Please draw the lid that closes the underside of a robot base against coolant mist and swarf. The base has a Ø154 opening in its foot, with a round seat Ø176 around it, sunk 6 mm above the stand's surface. Six M4 threads lie on Ø165, the first at 30° from the rearward axis. A rubber gasket between seat and lid is 0.8 mm thick when tightened, and the button heads of the screws are 2.2 mm high. Nothing may touch the stand. The lid carries no load beyond the gasket's pressure, and fitters take it off to reach the wires and the drive's screws. We build 800 robots a year, with one lid each.

This is a flat disc, so I cut it by laser from DC01 sheet and paint it. It needs no bends and no tool.

The height decides the thickness. Of the 6 mm in the seat, the gasket takes 0.8 and the screw heads 2.2, which leaves 3.0. A 2 mm sheet keeps 1 mm clear of the stand; a 3 mm sheet would touch it.

The disc is Ø175, so it drops into the Ø176 seat with 0.5 mm all round. It overlaps the Ø154 opening by 10.5 mm, enough for the gasket and the screws.

The six holes are 4.5 mm for M4 on Ø165. Their edges stay 2.75 mm inside the rim.

The part in CadQuery (millimetres):

```python
"""Base cover."""

import cadquery as cq

CLEAR = {3: 3.4, 4: 4.5, 5: 5.5, 6: 6.6}
HATCH_D = 176
HATCH_SHEET = 2
HATCH_SCREWS = (165, 6)

thickness = HATCH_SHEET
circle, count = HATCH_SCREWS

sheet = cq.Workplane("XY").circle(HATCH_D / 2 - 0.5).extrude(thickness)

# A bolt circle (diameter, count) whose first hole lies half a pitch from the x axis.
sheet = (
    sheet.faces(">Z")
    .workplane(origin=(0, 0, thickness))
    .polarArray(circle / 2, 180 / count, 360, count)
    .hole(CLEAR[4])
)

result = sheet
```
